In the belly of a toy quadcopter, one part has to carry the flight board, locate the battery and hold down what stands on the belly's floor. Positions are from the body's centre, y toward the tail, heights from the shells' seam. The board has fixings on 32 x 36 mm, with its underside at -3. The lower shell offers pads at x ±26, y ±14, height -7.8; its floor is at -17.1. The cell, 37 x 25 x 8, is centred at (1.5, 8.9) on a door, inner face at -16.85, that fills an opening 44 wide from y -13 to 24.5. Its 3 mm hinge pegs lie in open cradles at x ±23, y 21.8, height -15.6. Its two latch barbs, 6.5 wide at y -9, reach out to x ±22.8 between heights -16.95 and -14.8. A switch, 3.7 x 8.5 x 3.5, stands at (-20, -19.5), and a camera socket, 7 x 4.2 x 4.5, at (-11.2, -22); plugging in pushes the socket up with 20 N. Both stand in pockets on the floor, whose walls are 2 mm high and reach 1.2 mm past them all round. The battery's lead leaves forward, near x 12. Its plug and socket, together 13.9 x 3.8 and 6.4 high, are stowed on the door ahead of the cell, centred at (-4, -7). Yearly need: 100,000.

An upturned box does all these jobs in one ABS moulding. Its deck lies on the lower shell's pads at -7.8, and 1 mm walls reach to 0.1 mm above the floor. Inside, the foot measures 44.6 x 38 mm.

Four posts raise the board 3.8 mm above the deck, and screws go into them from above. The deck runs out forward to reach the front posts and to cover the switch and socket. Ribs under it end 0.1 mm above both. The socket's two ribs run about 9 mm out of the front wall, so the wall helps them against the 20 N push.

Ribs beside the cell leave it 0.3 mm a side. Above it, 1.05 mm remains for a soft pad. Notches in the side walls close over the hinge pegs with 0.2 mm of play, so the door needs no separate hinge pin. A gap in the front wall is open at the foot, so the soldered battery lead is laid in, not threaded. Two windows in the deck save weight.

CAD program (FreeCAD, mm):

```python
"""Battery bay. An upturned box over the door; its deck carries the board and holds the switch and the camera's socket down."""

from math import radians, tan

import FreeCAD as App
import Part
from FreeCAD import Vector

WALL, RIB = 0.9, 1
DRAFT = 0.7  # on ribs and bosses
PLAY = 0.1
BELLY_Z = -18
FLOOR = BELLY_Z + WALL
SHUT_OFF = 3  # draft where the two halves of a mould meet in a window
SMALL_SCREW = dict(d=1.4, length=4, head=2.7, high=1.15, pilot=1.1, clear=1.7, boss=3)
HINGE_Y = 21.8
HINGE_R = 2.4
DOOR_PEG = 3
DOOR_T = 1.15
HINGE_Z = BELLY_Z + HINGE_R
HINGE_GAP = 0.3  # the open door stops on the edge behind this gap
OPENING_REAR = HINGE_Y + HINGE_R + HINGE_GAP
CRADLE_FRONT = DOOR_PEG / 2 + PLAY + 2
LATCH_Y = -9
LATCH_W = 6.5
DECK_Z, BAY_FRONT, BAY_SIDE, DOOR_STOPS = -7.8, -13.3, 22.3, (-15, 16)
BAY_SCREWS = [(x, y) for x in (-26, 26) for y in (-14, 14)]
CELL_L = 37
CELL_W = 25
CELL_AT = (1.5, 8.9)
SWITCH_L = 8.5
SWITCH_H = 3.5
SWITCH_AT = (-20, -19.5)
POWER_SOCKET, POWER_PLUG_L = (6.4, 7.4, 3.8), 6.5  # BT2.0
POWER_SOCKET_AT, PIGTAIL_AT = (-0.8, -7), (12.2, -24.8)  # the socket hangs on a loose lead, and is stowed on edge ahead of the cell
CAMERA_Y = -22
LEAD_SOCKET, LEAD_SOCKET_AT = (7, 4.2, 4.5), (-11.2, CAMERA_Y)  # three pins at 1.25
SOCKET_RIB_L = 9.7
BOARD_Z = -3
BOARD_HOLES = (32, 36)


def lean(height, angle=DRAFT):
    return abs(height) * tan(radians(angle))


def oblong(width, length, corner, z):
    """A rounded rectangle about the z axis, as a wire at height z."""
    x, y = width / 2 - corner, length / 2 - corner
    centres = [(x, y), (-x, y), (-x, -y), (x, -y)]
    arcs = [Part.makeCircle(corner, Vector(cx, cy, z), Vector(0, 0, 1), 90 * i, 90 * i + 90) for i, (cx, cy) in enumerate(centres)]
    edges = []
    for i, arc in enumerate(arcs):
        before = arcs[i - 1]
        edges += [Part.makeLine(before.valueAt(before.LastParameter), arc.valueAt(arc.FirstParameter)), arc]
    return Part.Wire(edges)


def raised(width, length, root, tip, draft=DRAFT, corner=0):
    """A block, width x length at height root, leaning in by the draft on its way to height tip."""
    less = lean(tip - root, draft)
    if corner:
        outlines = [oblong(width, length, corner, root), oblong(width - 2 * less, length - 2 * less, corner - less, tip)]
        return Part.makeLoft(outlines, True, True)
    x, y = width / 2, length / 2
    solid = Part.makeWedge(-x, 0, -y, less - y, less - x, x, abs(tip - root), y, y - less, x - less)
    solid.rotate(Vector(0, 0, 0), Vector(1, 0, 0), 90 if tip > root else -90)
    solid.translate(Vector(0, 0, root))
    return solid


def post(d, root, tip, draft=DRAFT):
    """A round boss, d across at its tip."""
    return Part.makeCone(d / 2 + lean(tip - root, draft), d / 2, tip - root, Vector(0, 0, root))


def pin(d, start, end):
    return Part.makeCylinder(d / 2, end - start, Vector(0, 0, start))


def rib(width, length, root, tip, draft=DRAFT, corner=0):
    """A drafted block, width x length at its tip."""
    more = lean(tip - root, draft)
    return raised(width + 2 * more, length + 2 * more, root, tip, draft, corner and corner + more)


def block(x0, x1, y0, y1, z0, z1):
    return Part.makeBox(abs(x1 - x0), abs(y1 - y0), abs(z1 - z0), Vector(min(x0, x1), min(y0, y1), min(z0, z1)))


def plate(width, length, corner):
    """A rounded piece of the deck."""
    return Part.Face(oblong(width, length, corner, DECK_Z)).extrude(Vector(0, 0, RIB))


def placed(shape, *points):
    return [shape.translated(Vector(x, y, 0)) for x, y in points]


def bay_notches():
    """Gaps in the bay's walls: over the door's cradles, for its barbs, for the switch's pocket and for the cell's pigtail."""
    notches = [block(side * (BAY_SIDE - 0.5), side * (BAY_SIDE + 2), HINGE_Y - CRADLE_FRONT - PLAY, OPENING_REAR + 2.2, BELLY_Z, HINGE_Z + DOOR_PEG / 2 + 2 * PLAY) for side in (1, -1)]
    notches += placed(block(-2, 2, -LATCH_W, LATCH_W / 2 + 0.3, BELLY_Z, FLOOR + 2.3), (BAY_SIDE, LATCH_Y), (-BAY_SIDE, LATCH_Y))
    notches += placed(block(-5, 3.4, -2, 0.3, BELLY_Z, FLOOR + 2.3), (SWITCH_AT[0], BAY_FRONT))
    return notches + placed(rib(7.4, 3, BELLY_Z, DECK_Z - 3.6, SHUT_OFF), (PIGTAIL_AT[0] - 1, BAY_FRONT))


top, rear = DECK_Z + RIB, OPENING_REAR + 0.2
middle, length = (BAY_FRONT + rear) / 2, rear - BAY_FRONT
post_x, post_y = BOARD_HOLES[0] / 2, BOARD_HOLES[1] / 2
board_posts = [(x, y) for x in (-post_x, post_x) for y in (-post_y, post_y)]
width, reach, high = POWER_SOCKET

bay = rib(2 * (BAY_SIDE + RIB), length + 2 * RIB, top, FLOOR + PLAY, corner=1.5)
bay = bay.cut(raised(2 * BAY_SIDE, length, FLOOR + PLAY, DECK_Z, corner=0.6))
bay.translate(Vector(0, middle, 0))

parts = placed(plate(15.6, 12, 1), (-14.6, -19))
parts += placed(plate(4.4, 8.4, 2), (post_x, 2 - post_y))
parts += placed(plate(8.2, 4.4, 2), *[(x / abs(x) * (abs(x) - 2), y) for x, y in BAY_SCREWS])
parts += placed(rib(RIB, post_y + BAY_FRONT + 1, DECK_Z, DECK_Z - 3), (post_x, (BAY_FRONT - post_y - 2) / 2))
parts += placed(post(SMALL_SCREW["boss"], top, BOARD_Z), *board_posts)

x, y = SWITCH_AT
dy = (SWITCH_L - RIB) / 2
parts += placed(rib(2.6, RIB, DECK_Z, FLOOR + SWITCH_H + PLAY), (x, y - dy), (x, y + dy))

x, y = LEAD_SOCKET_AT[0], BAY_FRONT - (RIB + SOCKET_RIB_L) / 2
dx = (LEAD_SOCKET[0] - RIB) / 2
parts += placed(rib(RIB, SOCKET_RIB_L, DECK_Z, FLOOR + LEAD_SOCKET[2] + PLAY), (x - dx, y), (x + dx, y))  # these run out of the front wall, and take the push of the camera's plug

x, y = CELL_AT  # these keep the cell in its place
dy = (CELL_W + 1.6) / 2
parts += placed(rib(9, RIB, DECK_Z, DECK_Z - 5), (x - 8, y - dy), (x - 8, y + dy), (x + 8, y - dy), (x + 8, y + dy))
parts += placed(rib(2.4, RIB, DECK_Z, DECK_Z - 5), (x + CELL_L / 2 + 1.5, y))
parts += placed(rib(RIB, 4, DECK_Z, DECK_Z - 5), (x - CELL_L / 2 - 0.8, y + CELL_W / 2 - 4.5))

x, y = POWER_SOCKET_AT[0] - POWER_PLUG_L / 2, POWER_SOCKET_AT[1]  # and these its plug and socket, until the door is opened
dx = (reach + POWER_PLUG_L + RIB + 0.4) / 2
parts += placed(rib(10, RIB, DECK_Z, DECK_Z - 5), (x, y - high / 2 - 0.7))
parts += placed(rib(reach + POWER_PLUG_L + 1, RIB, DECK_Z, BELLY_Z + DOOR_T + width + PLAY), (x, y))
parts += placed(rib(RIB, 1.6, DECK_Z, BELLY_Z + DOOR_T + width - 1.2), (x - dx, y), (x + dx, y))

parts += placed(rib(RIB, 3, DECK_Z, BELLY_Z + DOOR_T + PLAY), *[(x, BAY_FRONT + 1.2) for x in DOOR_STOPS])  # the door shuts against these
bay = bay.multiFuse(parts).removeSplitter()

cuts = placed(pin(SMALL_SCREW["pilot"], top, BOARD_Z), *board_posts)
cuts += placed(pin(SMALL_SCREW["clear"], DECK_Z, top), *BAY_SCREWS)
cuts += bay_notches()
# open notches take the wired switch and socket; windows save weight
cuts += placed(plate(4.8, 6.4, 0.8), (SWITCH_AT[0] - 1.5, SWITCH_AT[1]))
cuts += placed(plate(4.4, 6, 0.8), (LEAD_SOCKET_AT[0], LEAD_SOCKET_AT[1] - 1.2))
cuts += placed(plate(14, 16, 2), (-12.5, CELL_AT[1] - 2), (12.5, CELL_AT[1] - 2))
for cut in cuts:
    bay = bay.cut(cut)

result = bay.removeSplitter()
Part.show(result)
```
